The cross drive of a benchtop dispensing robot hangs on the front of a beam, and its underside has to be closed so that fingers and glue strings stay out. Measured forward from the beam's rear face, the beam's flat underside runs from 0 to 34 mm and has three M4 threads at 26 mm, one in the middle and one 250 mm to each side; a moving arm hangs down with its rear face at 110 mm and sweeps most of the width, the drive's body stays 7 mm above the level of the underside and its moving guide blocks 1 mm, the drive's front cover starts at 120 mm, and the uprights at both ends stand 640 mm apart. It sees only its own weight and an occasional knock from a hand, indoors, and 300 are needed a year.

The job is to close the gap between beam and moving arm without touching the arm. A flat plate does it, since the beam's underside is flat and nothing hangs below that level except the arm. It can't close the slot that the arm runs in: 120 - 108.5 = 11.5 mm stay open up to the front cover, and a slim finger can enter there, so hands must be kept away by other means while the drive runs.

- **Outline:** 639 × 108.5 mm. That leaves 0.5 mm at each upright and 1.5 mm to the arm.
- **Thickness:** 3 mm steel DC01. The plate overhangs the beam by 74.5 mm with no fold to stiffen it, and the guide blocks pass 1 mm above it. 2 mm sheet is too weak for a knock: 50 N upward on the front edge, midway between two screws, lifts it by about 0.75 mm in twist and 0.3 mm in bending, into the blocks. 3 mm cuts the lift to 1.05 × (2 / 3)³ = 0.3 mm. The extra millimetre goes downward, where nothing is in its way. 
- **Holes:** three of 5 mm for the M4 screws, so the plate can be shifted to set the gap evenly.
- **Corners:** 2 mm radius, safe to handle and easier to coat.

It is laser-cut and powder coated, with no bending.

CAD program (build123d, mm):

```python
"""Beam bottom cover, in the machine's coordinates: the beam's rear face is y = 352, forward is -y, and the beam's underside is z = 348."""

from functools import cache
from itertools import product as combinations_of
from build123d import *

BACK = (0, 1, 0)


def row(count, pitch, middle=0):
    return [middle + (k - (count - 1) / 2) * pitch for k in range(count)]


def grid(*axes):
    """Every point with one coordinate from each number or list."""
    return list(combinations_of(*(a if isinstance(a, (list, tuple)) else [a] for a in axes)))


BOTTOM_COVER_T = 3  # a knock would lift 2 mm sheet into the guide blocks
Y_REAR = 352
INSIDE = 320
Z_BEAM = 348
Y_BOTTOM_COVER, BOTTOM_COVER_SCREWS = 243.5, grid(row(3, 250), 326)  # leaves only the slot for the moving arm
ADD, CUT = Mode.ADD, Mode.SUBTRACT
XY = Plane.XY
XZ = Plane.XZ


def pull(sketch, plane, span, mode=ADD):
    """Extrudes a sketch between two coordinates of the axis that stands on its plane."""
    way = Vector(BACK) if plane == XZ else plane.z_dir
    extrude(Pos(way * min(span)) * (plane * sketch), amount=abs(span[1] - span[0]), dir=way, mode=mode)


def prism(plane, corners, span, mode=ADD):
    """An extruded outline; a corner's third number is its radius."""
    with BuildSketch() as s:
        with BuildLine():
            Polyline([c[:2] for c in corners], close=True)
        make_face()
        for x, y, radius in (c for c in corners if len(c) == 3):
            fillet(s.vertices().sort_by_distance((x, y, 0))[0], radius)
    pull(s.sketch, plane, span, mode)


def rod(plane, middles, diameter, span, mode=ADD):
    with BuildSketch() as s, Locations(*middles):
        Circle(diameter / 2)
    pull(s.sketch, plane, span, mode)


def mirrored(half):
    """A symmetric outline from its right half."""
    return half + [(-c[0], *c[1:]) for c in reversed(half)]


@cache
def make_beam_bottom_cover():
    sheet = (Z_BEAM - BOTTOM_COVER_T, Z_BEAM)
    with BuildPart() as p:
        prism(XY, mirrored([(INSIDE - 0.5, Y_BOTTOM_COVER, 2), (INSIDE - 0.5, Y_REAR, 2)]), sheet)
        rod(XY, BOTTOM_COVER_SCREWS, 5, sheet, CUT)
    return p.part


result = make_beam_bottom_cover()
```
